This is the left front leg of a folding two-seat garden bench. It leans back 24 degrees and runs on upward to carry the backrest. Positions are along its middle line from the lower end.

- Lower crosspiece: round-ended tenon 33.9 × 9.9 × 17 mm at 96 mm. Backrest: tenon 53.9 × 9.9 × 17 mm at 784 mm. Both enter the inner face, long side along the leg.
- Seat: 8 mm rivet at 444 mm. The seat rail swings 1.6 mm off the inner face.
- Hinge plate: 3 mm thick, mid-plane 11 mm from the inner face. Its foot is an 80 mm wide arc of 50 mm radius about a point at 648 mm, 41 mm behind the line. A 6 mm rivet at 639 mm, 7 mm behind, retains it.
- The folded rear leg rests against the rear edge, 20 mm behind the line.
- Loads: 170 N m bending at the seat rivet; 1,200 N from the hinge plate.
- Outdoors, unfinished; 3,000 a year.

Bending at the seat rivet sizes this leg. A 40 × 22 mm teak bar keeps a section modulus of about 5,700 mm³ beside the 8.2 mm hole, so 170 N m gives 30 MPa, against at least 90 at breaking. Teak also stands wet without a finish.

The bar is moulded, sawn to 836 mm and routed. Both mortises are round-ended to suit the cutter and 18 mm deep. That leaves 1 mm beyond the tenon for glue and a 4 mm floor. The top end leaves 25 mm of wood above the backrest mortise.

The hinge plate needs a bed that fits its arc. A 100 mm saw, plunged from the rear edge, cuts a 3.3 mm kerf with a 50 mm radius floor and leaves 11 mm of solid wood in front. The 1,200 N then presses on wood along the whole arc, and under two sitters the small rivet only retains the plate.

The ends are full rounds, so the foot meets the floor at 24 degrees without an angled cut. Long edges are rounded 3 mm for hands.

CAD program (OpenSCAD, mm):

```openscad
// Front leg left.

$fn = 96;

BAR_W = 40;                     // section of legs and seat rails
BAR_T = 22;
EDGE_R = 3;
MORTISE_DEPTH = 18;             // round-ended, with a chamfered mouth
MOUTH = 1;
STRETCHER_MORTISE = [34, 10];
BACK_MORTISE = [54, 10];
FRONT_L = 836;
STRETCHER_AT = 96;
PIVOT_AT = 444;
LINK_AT = 648;
BACK_AT = 784;
PIVOT_D = 8;
HINGE_D = 6;
RIVET_PLAY = 0.2;
HINGE_BACK = 41;                // hinge rivets: behind the post's middle, and apart along it
ANCHOR_BACK = 7;
STAGGER = 9;
LINK_SLOT = 3.3;
LINK_R = 50;
hand = -1;

eps = 0.01;

module rounded_disc() {
    translate([0, 0, -BAR_T / 2])
        rotate_extrude()
            intersection() {
                offset(r = EDGE_R) offset(delta = -EDGE_R)
                    square([BAR_W, BAR_T], center = true);
                translate([0, -BAR_T])
                    square([BAR_W, 2 * BAR_T]);
            }
}

module leg() {
    hull()
        for (x = [BAR_W / 2, FRONT_L - BAR_W / 2])
            translate([x, 0, 0]) rounded_disc();
}

module mortise(size) {
    r = size[1] / 2;
    reach = size[0] / 2 - r;

    hull()
        for (x = [-reach, reach])
            translate([x, 0, -MORTISE_DEPTH])
                cylinder(h = MORTISE_DEPTH + eps, r = r);

    // chamfered mouth
    hull()
        for (x = [-reach, reach])
            translate([x, 0, -MOUTH])
                cylinder(h = MOUTH + eps, r1 = r, r2 = r + MOUTH + eps);
}

module link_slot() {
    translate([LINK_AT, hand * HINGE_BACK, -BAR_T / 2])
        cylinder(h = LINK_SLOT, r = LINK_R, center = true, $fn = 192);
}

module rivet_hole(d) {
    translate([0, 0, -BAR_T - 1])
        cylinder(h = BAR_T + 2, d = d + RIVET_PLAY);
}

difference() {
    leg();
    translate([STRETCHER_AT, 0, 0]) mortise(STRETCHER_MORTISE);
    translate([BACK_AT, 0, 0]) mortise(BACK_MORTISE);
    link_slot();
    translate([PIVOT_AT, 0, 0]) rivet_hole(PIVOT_D);
    translate([LINK_AT - STAGGER, hand * ANCHOR_BACK, 0]) rivet_hole(HINGE_D);
}
```
